The arm on a helicopter tail servo turns 60 degrees each way and moves a pushrod through a bolted-on ball. At 0.245 N m it must give the rod at least 20 N at neutral, and at least 8 mm of travel each way. Some owners will want longer throws. It fits a 25-tooth spline, 4.95 mm over the teeth and 4.45 mm at the roots, which stands 3.7 mm above the servo's fixed top face, and is held by a 2.2 mm screw with a 5.4 mm head. The ball has a 2 mm stud with a 0.2 mm root radius, which reaches 4.4 mm below its seat and takes a nut 1.6 mm high; the ball's centre is 3 mm above the seat. A stalled servo at full swing can load it with 46 N. Build quantity: 30,000 a year.

Travel wants the ball at least 9.2 mm from the axis and force at most 12.2 mm, so its hole is at 10.7 mm. Three 1.4 mm holes at 13.8, 17 and 20.5 mm are there to be drilled out for longer throws.

PA6-GF30 moulds the fine spline and is stiff enough for the arm. At full swing 40 N of the load acts along the arm, 4.1 mm above its mid-plane. Beside the ball's hole 4.2 mm of width remains, 2.2 mm thick, so the stress is 164/(4.2 x 2.2²/6), about 50 MPa.

The arm sits at the top of a 4.8 mm hub, because stud and nut hang below it and have to pass over the servo. The socket is 3.3 mm deep, so the hub runs 0.4 mm above the fixed face. A 1.2 mm web over the shaft takes the screw, whose head sits in a shallow recess. The ball's hole is 2.02 mm, countersunk for the stud's root radius.

CAD program (FreeCAD, mm):

```python
"""Horn. From the underside of its hub; the arm points along +x."""

import math
import FreeCAD as App
import Part
from FreeCAD import Vector

DRAFT = 1
PLAY = 0.05  # taper of the hub, and how far the lead-in runs inside the spline's roots
GAP = 0.2  # rounding of the arm's top edge, and size of the socket's lead-in
EDGE_R = 0.3
SPLINE_TEETH, SPLINE_D, SPLINE_ROOT_D, SPLINE_TOP = 25, 4.95, 4.45, 32.9  # 25-tooth servo spline
HORN_Z, HUB_R, HUB_H, HUB_CROWN = 29.6, 4, 4.8, 0.3
ARM_T, ARM_L, ARM_TIP_R = 2.2, 23.1, 2.3
BALL_RADIUS, HORN_HOLES, HORN_HOLE_D = 10.7, (13.8, 17, 20.5), 1.4
HORN_RECESS_D, HORN_WEB = 6.1, 1.2
HORN_SCREW_HOLE = 2.4
BALL_ROOT_R = 0.2
BALL_HOLE = 2.02


def polar(radius, degrees):
    return Vector(radius * math.cos(math.radians(degrees)), radius * math.sin(math.radians(degrees)), 0)


def spline_outline(first_tooth):
    """The serration of shaft and horn: a push fit."""
    step = 360 / SPLINE_TEETH
    flanks = [(SPLINE_ROOT_D, -0.4), (SPLINE_D, -0.12), (SPLINE_D, 0.12), (SPLINE_ROOT_D, 0.4)]
    points = [polar(d / 2, first_tooth + (k + share) * step) for k in range(SPLINE_TEETH) for d, share in flanks]
    return Part.Face(Part.makePolygon(points + points[:1]))


arm_z, socket_h = HUB_H - ARM_T, SPLINE_TOP - HORN_Z
tip_x = ARM_L - ARM_TIP_R
lean = math.degrees(math.acos((HUB_R - ARM_TIP_R) / tip_x))


def arm_outline(z, inset):
    """Hub and tip arcs with their common tangents."""
    hub_r, tip_r = HUB_R - inset, ARM_TIP_R - inset
    hub, tip = Vector(0, 0, z), Vector(tip_x, 0, z)
    hub_left, hub_right = hub + polar(hub_r, lean), hub + polar(hub_r, -lean)
    tip_left, tip_right = tip + polar(tip_r, lean), tip + polar(tip_r, -lean)
    return Part.Wire([
        Part.Arc(hub_left, hub + Vector(-hub_r, 0, 0), hub_right).toShape(),
        Part.LineSegment(hub_right, tip_right).toShape(),
        Part.Arc(tip_right, tip + Vector(tip_r, 0, 0), tip_left).toShape(),
        Part.LineSegment(tip_left, hub_left).toShape(),
    ])


inset = ARM_T * math.tan(math.radians(DRAFT))
horn = Part.makeLoft([arm_outline(arm_z, 0), arm_outline(HUB_H, inset)], True, True)
horn = horn.makeFillet(GAP, [e for e in horn.Edges if e.CenterOfMass.z > HUB_H - 0.01])
hub = Part.makeCone(HUB_R - 3 * PLAY, HUB_R - 2 * PLAY, arm_z)
crown = Part.makeCone(HUB_R - EDGE_R, HUB_R - 2 * EDGE_R, HUB_CROWN, Vector(0, 0, HUB_H))
horn = horn.fuse([hub, crown]).removeSplitter()
horn = horn.makeFillet(EDGE_R, [e for e in horn.Edges if e.CenterOfMass.z > HUB_H + HUB_CROWN - 0.01])

# Splined socket with a lead-in
horn = horn.cut(spline_outline(0).extrude(Vector(0, 0, socket_h)))
horn = horn.cut(Part.makeCone(SPLINE_D / 2 + GAP, SPLINE_ROOT_D / 2 - PLAY, 2 * GAP))

horn = horn.cut(Part.makeCylinder(HORN_RECESS_D / 2, HUB_H, Vector(0, 0, socket_h + HORN_WEB)))
horn = horn.cut(Part.makeCylinder(HORN_SCREW_HOLE / 2, 2 * HUB_H))
for x in HORN_HOLES:
    horn = horn.cut(Part.makeCylinder(HORN_HOLE_D / 2, 2 * HUB_H, Vector(x, 0, 0)))
horn = horn.cut(Part.makeCylinder(BALL_HOLE / 2, 2 * HUB_H, Vector(BALL_RADIUS, 0, 0)))
horn = horn.cut(Part.makeCone(BALL_HOLE / 2, BALL_HOLE / 2 + BALL_ROOT_R, BALL_ROOT_R,
                              Vector(BALL_RADIUS, 0, HUB_H - BALL_ROOT_R)))

result = horn.removeSplitter()
Part.show(result)
```
